The 24 V supply of a benchtop soldering robot lies flat on the base plate. Its only threads are in its underside, yet it must come out from above, because nobody should have to tip a 48 kg machine over. Design the piece that makes this possible.

- Supply: 115 x 215 x 30 mm, 0.76 kg. Four M4 threads, 5 mm deep, at ±25 and ±75 mm from its middle.
- Base plate: 10 mm thick. From the same middle it has M4 threads at ±50 and ±115 mm, and 9 mm clearance holes at ±25 and ±75 mm.
- The supply should stay as low as possible.
- Dry indoor air; the piece is never seen.
- 300 a year.

The supply has to be screwed from below and released from above, so the tray needs two sets of holes. It is a flat 1.5 mm plate, laser cut, with no bends to pay for. Under the supply it measures 115 x 215 mm. Four 15 mm ears at the corners make it 245 mm long and put the outer holes 7.5 mm beyond the supply's ends, where a driver reaches them from above.

All eight holes are 4.5 mm, for M4. The inner screws are fitted on the bench. Their heads hang below the tray in the base plate's 9 mm holes, so the tray lies flat and raises the supply by its own thickness only. An M4 x 6 screw leaves 4.5 mm in the 5 mm threads.

Galvanised sheet needs no paint, and its bare cut edges do no harm in dry air.

The model, in CadQuery:

```python
"""Supply tray. The supply is screwed to it from below, and comes out with it from above."""

import cadquery as cq

SHEET = 1.5
CLEAR = {2: 2.4, 3: 3.4, 4: 4.5, 5: 5.5, 6: 6.6, 8: 9}
SUPPLY_SIZE = (115, 215, 30)
SUPPLY_SCREWS = [(x, y) for x in (-25, 25) for y in (-75, 75)]
TRAY_EAR, TRAY_SCREWS = 15, [(x, y) for x in (-50, 50) for y in (-115, 115)]

x, y = SUPPLY_SIZE[0] / 2, SUPPLY_SIZE[1] / 2
half = [
    (x - TRAY_EAR, -y),
    (x - TRAY_EAR, -y - TRAY_EAR),
    (x, -y - TRAY_EAR),
    (x, y + TRAY_EAR),
    (x - TRAY_EAR, y + TRAY_EAR),
    (x - TRAY_EAR, y),
]
carrier = (
    cq.Workplane("XY")
    .polyline(half + [(-u, -v) for u, v in half])
    .close()
    .extrude(SHEET)
    .edges("|Z")
    .fillet(2)
    .faces(">Z")
    .workplane(origin=(0, 0, SHEET))
    .pushPoints(SUPPLY_SCREWS + TRAY_SCREWS)
    .hole(CLEAR[4])
)

result = carrier
```
